This part holds the inner end of a drone's sliding arm and locates the arm when it is fully out. From the arm's axis, flat decks lie 22 mm above and below, each fixed by two M4 screws 17 mm to either side. A plastic liner, 34.08 mm in diameter, is pressed in on the axis over a length of 12 mm, and must neither turn nor creep. Two 4 mm dowels on the arm, 21.5 mm to either side of the axis, enter 12 mm deep and must hold the arm's angle within 0.1 degrees. An electrical socket sits against a side face 26 mm from the axis, on two M3 screws 5 mm above and below it. Full thrust presses the arm down here with 728 N. Make 160 a year, for use inside a closed hull.

The dowel holes and the liner's bore must agree closely, so I mill a block of 6061 and bore and ream it in one set-up. The threads follow in a jig.

The block is 44 mm high to fill the space between the decks, so the lower deck's face takes its share of the 728 N directly, and the screws pull only on the upper deck for the rest. It is 12 mm thick, the length of the liner's seat. The 34 mm bore gives a 0.08 mm press fit and has a lead-in at both ends.

The width is 52 mm. That gives the socket its face at 26 mm and leaves about 2.5 mm of metal on each side of a dowel hole. The holes are reamed to 4.07 mm. The play is 0.035 mm each way at a radius of 21.5 mm, or 0.09 degrees. Countersinks of 5.2 mm catch the dowels as the arm arrives. An M4 set screw from the top keys the liner.

The model, in OpenSCAD:

```openscad
// Stop guide. The inner guide: it takes the arm's dowels, and carries the liner's key and the phase socket.
//
// The arm's axis is Z, outward, and Y points up; the dowels enter from the face at z = 0.

$fn = 96;

LEAD_IN = 0.4;
DECK_IN = 22;
GUIDE_T = 12;
GUIDE_SCREW_Y = 17;
PHASE_SCREW_Z = 5;
LINER_D = 34;
STOP_BAR = [52, 18];
STOP_DOWEL_X = 21.5;
STOP_DOWEL_HOLE = 4.07;
STOP_DOWEL_SINK = 5.2;
TAP_DRILL = [[3, 2.5], [4, 3.3], [5, 4.2], [6, 5]];
TAP_RUN = 2;
GUIDE_THREAD = 9.5;
PHASE_THREAD = 6;
eps = 0.01;

// A hole that runs down from z = 0.
module hole(d, depth) {
    translate([0, 0, -depth]) cylinder(d = d, h = depth + eps);
}

// Blind tapped hole: the thread, and the tap drill's run below it.
module tapped(d, depth) {
    hole(d, depth);
    hole(lookup(d, TAP_DRILL), depth + TAP_RUN);
}

// A cone that opens a hole of diameter d to diameter sink at z = 0, at 45 degrees.
module lead_in(d, sink) {
    translate([0, 0, -eps])
        cylinder(r1 = sink / 2 + eps, r2 = d / 2, h = (sink - d) / 2 + eps);
}

// A through bore along Z with a lead-in at each end.
module led_bore(d, length) {
    translate([0, 0, -eps]) cylinder(d = d, h = length + 2 * eps);
    lead_in(d, d + 2 * LEAD_IN);
    translate([0, 0, length]) mirror([0, 0, 1]) lead_in(d, d + 2 * LEAD_IN);
}

module guide_outline(width = 2 * DECK_IN + 2) {
    offset(r = 1) square([width - 2, 2 * DECK_IN - 2], center = true);
}

module guide() {
    difference() {
        linear_extrude(GUIDE_T) guide_outline(STOP_BAR[0]);

        led_bore(LINER_D, GUIDE_T);

        for (x = [-GUIDE_SCREW_Y, GUIDE_SCREW_Y], side = [-1, 1])
            translate([x, side * DECK_IN, GUIDE_T / 2])
                rotate([-90 * side, 0, 0])
                    tapped(4, GUIDE_THREAD);

        // for the phase socket's two screws
        for (y = [-PHASE_SCREW_Z, PHASE_SCREW_Z])
            translate([STOP_BAR[0] / 2, y, GUIDE_T / 2])
                rotate([0, 90, 0])
                    tapped(3, PHASE_THREAD);

        // the liner's key
        translate([0, DECK_IN, GUIDE_T / 2])
            rotate([-90, 0, 0])
                hole(4, DECK_IN);

        // the arm's dowels
        for (x = [-STOP_DOWEL_X, STOP_DOWEL_X])
            translate([x, 0, 0]) {
                translate([0, 0, -eps]) cylinder(d = STOP_DOWEL_HOLE, h = GUIDE_T + 2 * eps);
                lead_in(STOP_DOWEL_HOLE, STOP_DOWEL_SINK);
            }
    }
}

guide();
```
